- Lies along one side of a mower's caster wheel and fends stalks and twigs off the gap between wheel and fork.
- Datum: the wheel's axle, 47 mm above the floor; forward as the wheel trails.
- It is screwed to the fork leg's outer face, 27 mm from the wheel's mid-plane, where two M3 threads lie 18 mm ahead of and behind the axle. At the axle's height the leg reaches 24 mm ahead of and behind it.
- Between them sit the axle's screw and a washer 15 mm across, which must come off with this piece in place.
- The wheel is 94 mm across and 42 mm wide.
- It swivels about a vertical axis 33 mm ahead of the axle; beyond 85 mm from that axis it would touch the machine.
- A twig may push the front end 5 mm sideways; it must spring back.
- Always wet. 16,000 a year.

It must give way and return, so it is a thin spring. The strip is 301 stainless, spring hard, 9 mm wide and 1.52 mm thick. Pushed 5 mm toward the wheel at its front end, 56 mm from the leg's front edge, it resists with about 43 N and sees about 700 MPa, which spring-hard 301 stands. Pushed 5 mm outward it bends from the screw, 62 mm away, with about 32 N and 570 MPa.

It runs from 80 mm ahead of the axle to 44 mm behind, so the front end meets stalks before the wheel does. Both tips bend 30° toward the wheel, so they don't hook into grass. The rear tip stays 2 mm off the wheel's side.

In the middle the strip widens into a ring with a 25 mm hole. The axle screw and its washer come out through it. Two 3.3 mm holes take the screws.

The blank is stamped and its tips are bent afterwards, to an inside radius of 6.5 mm, since hard strip would crack in a tight bend.

The part in CadQuery (millimetres):

```python
"""Whisker. Lies along x with its tips bent toward -z.

The origin is where the axle's line meets the fork leg's outer face; -x is forward, -z toward the wheel.
"""

from math import cos, radians, sin, tan
import cadquery as cq

SIDES = (1, -1)
WHISKER_T, WHISKER_W, WHISKER_SCREW, WHISKER_HOLE_D, WHISKER_RING, WHISKER_BEND_R = 1.52, 9, 18, 3.3, (12.5, 17.5), 6.5
WHISKER_BENDS = ((-66, 16, 30), (37, 8, 30))  # where each tip bends in, its length and angle

WHISKER_EYE = [(x * s, y * s) for s in SIDES
               for x, y in ((27, WHISKER_W / 2), (19, WHISKER_W / 2), (11, WHISKER_RING[1]), (-11, WHISKER_RING[1]),
                            (-19, WHISKER_W / 2), (-27, WHISKER_W / 2))]

(front, long, a), (back, short, b) = WHISKER_BENDS
tips = [(front - long * cos(radians(a)), -long * sin(radians(a))), (back + short * cos(radians(b)), -short * sin(radians(b)))]
out = [(-WHISKER_T * sin(radians(a)), WHISKER_T * cos(radians(a))), (WHISKER_T * sin(radians(b)), WHISKER_T * cos(radians(b)))]
side = [tips[0], (front, 0), (back, 0), tips[1],
        (tips[1][0] + out[1][0], tips[1][1] + out[1][1]),
        (back + WHISKER_T * tan(radians(b / 2)), WHISKER_T),
        (front - WHISKER_T * tan(radians(a / 2)), WHISKER_T),
        (tips[0][0] + out[0][0], tips[0][1] + out[0][1])]

strip = (
    cq.Workplane("XZ")
    .polyline(side).close()
    .extrude(WHISKER_W / 2, both=True)
    .edges("|Y and >>Z[-2]").fillet(WHISKER_BEND_R)
    .edges("|Y and >Z").fillet(WHISKER_BEND_R + WHISKER_T)
)

eye = (
    cq.Workplane("XY")
    .polyline(WHISKER_EYE).close()
    .extrude(WHISKER_T)
    .edges("|Z").filter(lambda e: 18 < abs(e.Center().x) < 20).fillet(5)
    .edges("|Z").filter(lambda e: abs(e.Center().x) < 12).fillet(16)
)

whisker = (
    strip.union(eye)
    .faces(">Z").workplane(origin=(0, 0, 0))
    .hole(2 * WHISKER_RING[0])
    .rarray(2 * WHISKER_SCREW, 1, 2, 1)
    .hole(WHISKER_HOLE_D)
)

result = whisker
```
